We need a carrier that lets a dealer pull the 2.3 kg battery (78 wide, 120 deep, 170 mm high) out of the back of a wheeled robot and holds it firmly when the robot is bumped or tipped. Measure from the middle of the base and the top of its steel deck. Two column feet, 5 mm high and reaching 55 mm fore and aft, leave an 84 mm gap. The front wall's inner face is 68 mm forward and has two slots, 4.5 × 15 mm, 40 mm either side and 26 mm up. The rear wall's outer face is 69.5 mm back, with a 104 mm doorway and M4 nuts 64 mm either side, 26 mm up. The rear cover and the switch panel behind the doorway are taken off before the battery comes out. The rear cover's lower edge needs two M4 fixings 78 mm either side, 104 mm back and 50 mm up, on a face rising 3 degrees outward. Indoor use; 1,500 a year.

The battery has to leave through the doorway in one movement, so this is a drawer, laser-cut and folded from 1.5 mm galvanised sheet. It needs no paint where it slides on the deck.

The body is 82 mm wide and runs between the feet with 1 mm each side. Its flanks are 40 mm high and stand 79 mm apart inside, which guides the 78 mm pack. Each flank ends in a 14 mm high tongue with a tapered lead. The tongues enter the front slots and reach 7.5 mm past the wall, so the front needs no screws. Two screws through the 180 mm wide face hold the back.

The pack stands on two foam strips, one each side of the strap. They are 10 mm thick, squeezed to 7.5 mm, and hold its underside 9 mm above the deck, which leaves room for the strap beneath it. A 25 mm strap ties the pack down. It passes through slots 28 mm long whose upper edge is 8 mm above the deck, so the strap clears the 5 mm feet. The tray's folded front end stops the pack, and a foam block, squeezed from 18 to 13.5 mm, fills the gap between the pack and the face. The top of the face folds out into a 52 mm lip with a 90 × 26 mm hand hole. The lip is the handle, and it also carries the two nuts for the rear cover.

The part in CadQuery (millimetres):

```python
"""Battery tray. A drawer that slides on the chassis between the column's feet. Two tongues enter the front bulkhead; the lip is its handle and takes the hatch's lower screws.
The hatch, or sloping panel, is the robot's vacuum-formed rear cover. Here z = 0 is the floor, 64 below the top of the deck, and the robot's back is towards -Y."""

import cadquery as cq
from math import cos, radians, tan

WALL = 2.5
FORM_DRAFT = 3  # sides of the vacuum-formed shells
SHEET = 1.5  # folded parts, with an inside radius of one thickness
CLEAR = {2: 2.4, 2.9: 3.2, 3: 3.4, 3.5: 4, 4: 4.5, 5: 5.5, 6: 6.6}
CLINCH = {3: (4.2, 6.3, 1.5), 4: (5.4, 7.9, 2), 6: (8.7, 11, 4)}  # shank, body, height
CASTER_H = 60
CHASSIS_T = 4
DECK_Z = CASTER_H + CHASSIS_T
BAY_Y = 68
BATTERY = (78, 120, 170)
BATTERY_Y = -4  # 4 forward of the middle; the tray is drawn turned round, so it enters below as -BATTERY_Y
BATTERY_PAD = (70, 20, 7.5)
STRAP_SLOT = (12, 28)
BATTERY_TRAY_W, BATTERY_TRAY_H, BATTERY_TRAY_END, BATTERY_TRAY_TONGUE = 82, 40, (70, 25), (14, 77, 3)  # the tongue's height, tip and lead-in
DRAWER_W, DRAWER_GAP, DRAWER_LIP, DRAWER_GRIP, DRAWER_SCREW = 180, 5, 52, (90, 26), (64, 90)  # the tray is a drawer: its face, and the lip with the hand hole
BATTERY_Z = DECK_Z + SHEET + BATTERY_PAD[2]
STRAP_Z = BATTERY_Z - 1
PANEL_FLOOR = 110
PANEL_RIM = BAY_Y + SHEET
PANEL_SCREW_X, PANEL_SCREW_Y = 78, 104  # through the lower return
SIDES = (-1, 1)
X, Z = cq.Vector(1, 0, 0), cq.Vector(0, 0, 1)


def slope(angle):
    return tan(radians(angle))


def outline(corners):
    """The face inside corners (u, v, radius)."""
    sketch = cq.Sketch().polygon([c[:2] for c in corners + corners[:1]])
    for u, v, radius in corners:
        if radius:
            sketch = sketch.vertices(cq.selectors.NearestToPointSelector((u, v, 0))).fillet(radius).reset()
    return sketch


def folded(path, thick=SHEET):
    """The section of a sheet bent along this middle line."""
    points = [cq.Vector(*p) for p in path]
    ways = [(b - a).normalized() for a, b in zip(points, points[1:])]
    faces = {1: [], -1: []}
    for point, before, after in zip(points, [ways[0], *ways], [*ways, ways[-1]]):
        turn = before.cross(after).z
        mitre = Z.cross(before + after) * (1 / (1 + before.dot(after)))
        for side, corners in faces.items():
            radius = 0 if abs(turn) < 1e-6 else thick if turn * side > 0 else 2 * thick
            corner = point + mitre * (side * thick / 2)
            corners.append((corner.x, corner.y, radius))
    return outline(faces[-1] + faces[1][::-1])


def panel_return(y, inset=0):
    """The point (y, z) of the sloping panel's lower return, inset from its outside."""
    return y, PANEL_FLOOR - (y + PANEL_RIM) * slope(FORM_DRAFT) + inset / cos(radians(FORM_DRAFT))


side, floor, top = (BATTERY_TRAY_W - SHEET) / 2, DECK_Z + SHEET / 2, DECK_Z + BATTERY_TRAY_H
face, end = -PANEL_RIM - SHEET / 2, (BATTERY[1] + SHEET) / 2 - BATTERY_Y
near, far = face + 3 * SHEET, end - 3 * SHEET
(end_w, end_h), (tongue, tip, lead) = BATTERY_TRAY_END, BATTERY_TRAY_TONGUE
low, high = DRAWER_SCREW[1] - tongue / 2, DRAWER_SCREW[1] + tongue / 2
flank = [(near, DECK_Z, 0), (far, DECK_Z, 0), (far, low, 1), (PANEL_RIM + 1, low, 0), (tip, low + lead, 1), (tip, high - lead, 1), (PANEL_RIM + 1, high, 0), (far, high, 1), (far, top, 3), (near, top, 3)]
lip = [panel_return(y, WALL + SHEET / 2) for y in (face, face - DRAWER_LIP)]

sides = cq.Workplane("YZ").placeSketch(outline(flank)).extrude(BATTERY_TRAY_W, both=True)
ends = (
    cq.Workplane("YZ")
    .placeSketch(folded([(face, top), (face, floor), (end, floor), (end, DECK_Z + end_h)]))
    .extrude(end_w / 2, both=True)
)
drawer = (
    cq.Workplane("YZ")
    .placeSketch(folded([(face, DECK_Z + DRAWER_GAP), *lip]))
    .extrude(DRAWER_W / 2, both=True)
)
grip = (
    cq.Workplane(cq.Plane((0, *panel_return(face - DRAWER_LIP / 2, WALL)), X, (0, slope(FORM_DRAFT), 1)))
    .slot2D(*DRAWER_GRIP)
    .extrude(SHEET)
)
straps = (
    cq.Workplane("XY", origin=(0, -BATTERY_Y, DECK_Z))
    .pushPoints([(s * side, 0) for s in SIDES])
    .box(*STRAP_SLOT, STRAP_Z - DECK_Z, centered=(True, True, False))
)
tray_screws = cq.Workplane("XZ", origin=(0, -PANEL_RIM - SHEET, DRAWER_SCREW[1]))
hatch_screws = cq.Workplane(cq.Plane((0, *panel_return(-PANEL_SCREW_Y)), X, (0, -slope(FORM_DRAFT), -1)))

tray = (
    cq.Workplane("XZ")
    .placeSketch(folded([(-side, top), (-side, floor), (side, floor), (side, top)]))
    .extrude(tip, both=True)
    .intersect(sides)
    .union(ends)
    .union(drawer)
    .cut(grip)
    .cut(straps)
    .copyWorkplane(tray_screws)
    .pushPoints([(s * DRAWER_SCREW[0], 0) for s in SIDES])
    .hole(CLEAR[5], 2 * SHEET)
    .copyWorkplane(hatch_screws)
    .pushPoints([(s * PANEL_SCREW_X, 0) for s in SIDES])
    .hole(CLINCH[4][0], 2 * WALL)
)

result = tray
```
